- Closes the side of a humanoid robot's chest at the shoulder and carries the arm's servo.
- Datum: inner face, at the plate's middle; x backward, y up.
- Servo lies on the inner face: four M2.5 screws at x -17 and -32, y ±14. Its 26 mm output turns at x 2, y 0, and an arm hub of the same size follows it outward through the plate.
- Chest front and back panels, 3 mm thick, lie against its edges at x ±61. M3 countersunk screws, heads 6.7 mm across, hold them at y ±23. Those panels end flush with the plate's outer face.
- Height available: 72 mm.
- Arm torque 2 Nm; knocks in falls. 8 a year, indoors.

The panels are screwed into this plate's edges, so it must be thick enough to take M3 threads endways. I use 6.35 mm 6061 plate, laser-cut to 122 x 68 mm, then drilled and tapped. A folded sheet would need flanges and nuts.

The edge threads do not lie in the middle of the thickness but 2.6 mm from the inner face. That puts them 3.75 mm from the panels' outer edge, and the countersunk heads, 3.36 mm in radius, stay whole. In the middle they would break out of the panel.

A 28 mm hole gives the turning hub 1 mm all round.

Two windows save weight in front of the servo's screws and behind the hub. They stop at y ±18, which leaves 3.5 mm to the M3 threads.

The part in OpenSCAD (millimetres):

```openscad
// Shoulder plate.

$fn = 96;

PANEL = 3.04;
T6 = 6.35;
CLEAR_2_5 = 2.9;  // ISO 273 clearance hole
SHOULDER_Y = 2;
SHOULDER_Z = 992;
DEPTH = 64;  // half the depth of waist and chest
INSIDE = DEPTH - PANEL;
CHEST_TOP = 1026;
EDGE_SCREW = 2.6;  // from the inner face of the plate that is tapped in its edge
SHOULDER_SCREWS = [SHOULDER_Z - 23, SHOULDER_Z + 23];
HORN_D = 26;
SERVO_FACE_HOLES = [for (x = [19, 34], y = [-14, 14]) [x, y]];
eps = 0.01;

// A flat rectangle with corners of radius r.
module window(x0, x1, y0, y1, r) {
    offset(r) offset(delta = -r)
        translate([x0, y0]) square([x1 - x0, y1 - y0]);
}

// x runs backward, y from the shoulder's axis, and z = 0 is the inner face.
module shoulder_plate() {
    half = CHEST_TOP - SHOULDER_Z;
    difference() {
        linear_extrude(T6) difference() {
            square([2 * INSIDE, 2 * half], center = true);
            for (x = [[-56, -39], [22, 50]])
                window(x[0], x[1], -18, 18, 4);
            translate([SHOULDER_Y, 0]) circle(d = HORN_D + 2);
            for (p = SERVO_FACE_HOLES)
                translate([SHOULDER_Y - p[0], p[1]]) circle(d = CLEAR_2_5);
        }
        for (s = [1, -1], z = SHOULDER_SCREWS)
            translate([s * INSIDE, z - SHOULDER_Z, EDGE_SCREW])
                rotate([0, -90 * s, 0])
                    translate([0, 0, -eps]) cylinder(d = 3, h = 9 + eps);
    }
}

shoulder_plate();
```
